- Core of a robot vacuum's main brush. It carries soft blades and bristle tufts that sweep the floor, 18.9 mm from its axis.
- Length between end caps: 141 mm. The caps have plugs 12.14 mm across and 3 mm long. The driving one also has a cross key 2.3 mm wide and 1.9 mm deep.
- Blades: straight, 32 mm long and 1.5 mm thick, tips 10.6 mm above the foot. The foot is a wedge with 30° flanks, 2.4 mm high, and has two barbed studs of 2.3 mm, 12 mm apart.
- Tufts: each is punched with a wire anchor into a hole 2.4 mm across and 2.2 mm deep. Their bristles reach 19.4 mm from the axis.
- 1,300 rpm; 0.1 N m in a jam. Contact with the floor should not come in beats.
- 100,000 a year.

To avoid beats, some bristles should always be on the floor. Three V-shaped rows of tufts do that: each half row winds through 105°, and a tuft touches the floor for long enough to bridge the 15° to the next row.

The blades are straight, so each ridge is built from four straight lengths of 34 mm, skewed 18°. That makes twelve blades. Ridges 7 mm wide rise to radius 11.5 round a 19.6 mm tube. Their grooves match the wedge feet and start at radius 8.4, which puts the blade tips at 19 mm, just on the floor.

The core is moulded in ABS, stiff and cheap. The bore is 12.2 mm at the ends and tapers to 10.8 mm at a 3 mm web in the middle, so two core pins can draw out. A 2.4 mm slot at one end takes the drive key.

Between the ridges run 84 tuft holes, and the studs need 24 more. They point every way round, so they are drilled after moulding. Under a tuft hole 0.8 mm of wall remains.

The model, in FreeCAD:

```python
"""Roller core."""

import math

import FreeCAD as App
import Part
from FreeCAD import Vector

SIDES = (1, -1)
DRAFT = 0.6
CORE_R = 9.8
CORE_X = (-72, 69)
TWIST, ROWS, TUFT_PHASE = 1.65, 3, 62  # degrees a millimetre from the middle
BLADE_X, BLADE_ANGLES, BLADE_L, BLADE_T, BLADE_FOOT, BLADE_SKEW = (17, 51), (-15, -75), 32, 1.5, 8.4, 18
RIDGE_R, RIDGE_W = 11.5, 7
GROOVE_FLANK = 30
STUD_X = 6
STUD_L = 5.5
TUFT_PITCH, TUFTS_A_SIDE, TUFT_D, TUFT_DEPTH = 4.9, 14, 2.4, 2.2
X_AXIS = Vector(1, 0, 0)


def both_sides(points):
    return [*points, *((-x, y) for x, y in reversed(points))]


def polygon_face(points):
    return Part.Face(Part.makePolygon([*points, points[0]]))


def revolved(points):
    """A solid of revolution about z from its section (r, z)."""
    section = polygon_face([Vector(r, 0, z) for r, z in points])
    return section.revolve(Vector(0, 0, 0), Vector(0, 0, 1), 360)


def across(points, x0, x1):
    """An outline in (y, z), drawn out along x."""
    return polygon_face([Vector(x0, y, z) for y, z in points]).extrude(Vector(x1 - x0, 0, 0))


ROW = [(s * x, angle) for x, angle in zip(BLADE_X, BLADE_ANGLES) for s in SIDES]
BLADES = [(x, angle + 360 * k / ROWS) for k in range(ROWS) for x, angle in ROW]
TUFT_X = [(n + 0.5) * TUFT_PITCH for n in range(-TUFTS_A_SIDE, TUFTS_A_SIDE)]
TUFTS = [(x, TUFT_PHASE - TWIST * abs(x) + 360 * k / ROWS) for k in range(ROWS) for x in TUFT_X]
BORE_R = 6.1
PLUG_L = 3
CAP_KEY = 2.4


def on_roller(x, angle, r=0):
    turn = App.Placement(Vector(0, 0, 0), App.Rotation(X_AXIS, -angle))
    return turn * App.Placement(Vector(x, 0, r), App.Rotation())


def blade_place(x, angle):
    skew = App.Rotation(Vector(0, 0, 1), -math.copysign(BLADE_SKEW, x))
    return on_roller(x, angle, BLADE_FOOT) * App.Placement(Vector(0, 0, 0), skew)


def round_x(points):
    """A solid of revolution about x from its section (r, x)."""
    section = polygon_face([Vector(x, r, 0) for r, x in points])
    return section.revolve(Vector(0, 0, 0), X_AXIS, 360)


def wedge(half, high):
    """Half the section of a blade's foot, or of its groove."""
    return [(half, 0), (half + high * math.tan(math.radians(GROOVE_FLANK)), high)]


def all_rows(parts):
    """The parts of one row joined, and repeated round the roller."""
    row = parts[0].fuse(parts[1:]).removeSplitter()
    return [row.rotated(Vector(0, 0, 0), X_AXIS, -360 * k / ROWS) for k in range(ROWS)]


def moulded_roller_core():
    """A tube with three chevron ridges, each grooved for its blades."""
    (x0, x1), half = CORE_X, BLADE_X[0]
    core = round_x([(BORE_R, x0), (CORE_R, x0), (CORE_R, x1), (BORE_R, x1), (BORE_R, x1 - PLUG_L), (5.4, 1.5), (0, 1.5), (0, -1.5), (5.4, -1.5), (BORE_R, x0 + PLUG_L)])
    core = core.cut(Part.makeBox(3, 24, CAP_KEY, Vector(x0 - 1, -12, -CAP_KEY / 2)))

    low, high = -6, 4
    top = RIDGE_W / 2 - (high - low) * math.tan(math.radians(DRAFT))
    bar = across(both_sides([(RIDGE_W / 2, low), (top, high)]), -BLADE_L, BLADE_L)
    slot = across(both_sides(wedge(BLADE_T / 2, 4)), -BLADE_L, BLADE_L)

    ridges, grooves = [], []
    for x, angle in ROW:  # in four straight lengths
        place = blade_place(x, angle).toMatrix()
        end, back = Vector(x + half, 0, 0), Vector(-1, 0, 0)
        reach = Part.makeCylinder(RIDGE_R, 2 * half, end, back)
        reach = reach.cut(Part.makeCylinder(CORE_R - 2, 2 * half, end, back))
        ridges.append(bar.transformed(place).common(reach))
        length = Part.makeBox(2 * half, 30, 30, Vector(x - half, -15, -15))
        grooves.append(slot.transformed(place).common(length))
    return core.fuse(all_rows(ridges)).cut(all_rows(grooves))


def roller_holes():
    """Place and depth of each hole: blind ones for the tufts, and through ones for the blades' studs."""
    studs = [blade_place(*b) * App.Placement(Vector(s * STUD_X, 0, 1), App.Rotation()) for b in BLADES for s in SIDES]
    return [(on_roller(*t, CORE_R), TUFT_DEPTH) for t in TUFTS] + [(place, STUD_L) for place in studs]


def make_roller_core():
    holes = []
    for place, depth in roller_holes():
        hole = revolved([(0, -depth - TUFT_D * 0.3), (TUFT_D / 2, -depth), (TUFT_D / 2, 1), (0, 1)])
        holes.append(hole.transformed(place.toMatrix()))
    return moulded_roller_core().cut(holes)


result = make_roller_core()
Part.show(result)
```
